- Holds an aileron servo inside a drone's wing, reached from below.
- Datum: middle of the servo; x along its shaft, zero at the linkage.
- Servo: x -60 to -12, 42 wide, 20 thick; ears 62 wide and 3 thick on its lower side; screws at x -52 and -20, 26.5 off centre. Leads leave at x -60; the arm turns beyond x -12.
- Lid: 1.5 mm, x -64 to 8, 68 wide, flush with the wing's underside. The same 2.9 x 13 mm screws hold lid and servo.
- Neighbours that can carry it: the 0.4 mm lower skin, and a rib whose face is at x 23.5. A hole in the rib, 84 long and 22 high, begins about 10 mm above the skin.
- Room above the skin: 128 long, 88 wide, 23 high.
- Push rod: 346 N at stall, across the shaft. It runs below the wing, 26 mm from the shaft's axis; the arm reaches it through a slot in the lid.
- 48 a year.

Pocket, lid seat, screw bosses and glue flange all belong in one piece, and 48 a year don't justify a mould. Sintered PA12 makes it in one go and gives tough threads for tapping screws.

The base is a flange 3.5 mm thick and 84 mm wide, from x -72 to the rib. Round the lid's opening it leaves about 3,000 mm2 on the skin, so the stalled rod's 346 N shears the glue with only 0.11 MPa on average. The rod pulls 15 mm below the glue and 18 mm off its middle, which brings the worst corner to about 0.2 MPa, still little. A 3 mm end wall is bonded to the rib as well, braced by two webs, and leads the force there directly. The rib's hole leaves this wall about 900 mm2 of glue, which would bear the 346 N alone at 0.4 MPa on average. The rod pulls 23 mm off this glue and 21 mm below its middle, so its worst corner would then see about 0.9 MPa.

The lid sinks into the base until it is flush. Above it, the ears rest in a step, and each screw passes lid and ear and bites 8.5 mm into the block through a 2.4 mm pilot. The servo's body stands out through the open top, which keeps the bay 18 mm high, within the room.

CAD program (CadQuery, mm):

```python
"""Servo bay."""

import cadquery as cq

BOND = 0.15  # glue line
SKIN = 0.4
HINGE_RIB_T = 3
HORN_OFFSET = 25
SERVO_X, SERVO_W, SERVO_T, SERVO_EAR, SERVO_EAR_T = (-60, -12), 42, 20, 62, 3
SERVO_HOLES = [(x, y) for x in (-52, -20) for y in (-26.5, 26.5)]
LID_X, LID_W, LID_T = (-64, 8), 68, 1.5


def block(x, y, z):
    """A box from its two limits along each axis."""
    return cq.Workplane(origin=(x[0], y[0], z[0])).box(x[1] - x[0], y[1] - y[0], z[1] - z[0], centered=False)


def servo_pocket():
    """What a servo with its lid and lead needs of the piece that holds it."""
    low = -SERVO_T / 2
    return (
        block((LID_X[0] - 0.3, LID_X[1] + 0.3), (-LID_W / 2 - 0.3, LID_W / 2 + 0.3), (low - 12, low))
        .union(block((SERVO_X[0] - 0.4, SERVO_X[1] + 0.4), (-SERVO_EAR / 2 - 0.3, SERVO_EAR / 2 + 0.3), (low - 1, low + SERVO_EAR_T)))
        .union(block((SERVO_X[0] - 0.4, 1), (-SERVO_W / 2 - 0.4, SERVO_W / 2 + 0.4), (low - 1, 0.4 - low)))
        .union(block((SERVO_X[0] - 16, SERVO_X[0]), (-15, 15), (-5, 5)))
        .union(cq.Workplane(origin=(0, 0, low)).pushPoints(SERVO_HOLES).circle(2.4 / 2).extrude(4 - low))
    )


def make_servo_bay():
    """Bonded to the lower skin, and by its end wall to the hinge rib."""
    low, rib, half = -SERVO_T / 2 - LID_T + SKIN + BOND, HORN_OFFSET - HINGE_RIB_T / 2 - BOND, LID_W / 2 + 8
    web = block((0, rib), (LID_W / 2 - 4, LID_W / 2 - 1), (low, 7))
    return (
        block((LID_X[0] - 8, rib), (-half, half), (low, low + 3.5))
        .union(block((rib - 3, rib), (-half, half), (low, 7)))
        .union(web)
        .union(web.mirror("XZ"))
        .union(block((SERVO_X[0] - 3, 4), (-LID_W / 2 + 1, LID_W / 2 - 1), (low, 7)))
        .cut(servo_pocket())
    )


result = make_servo_bay()
```
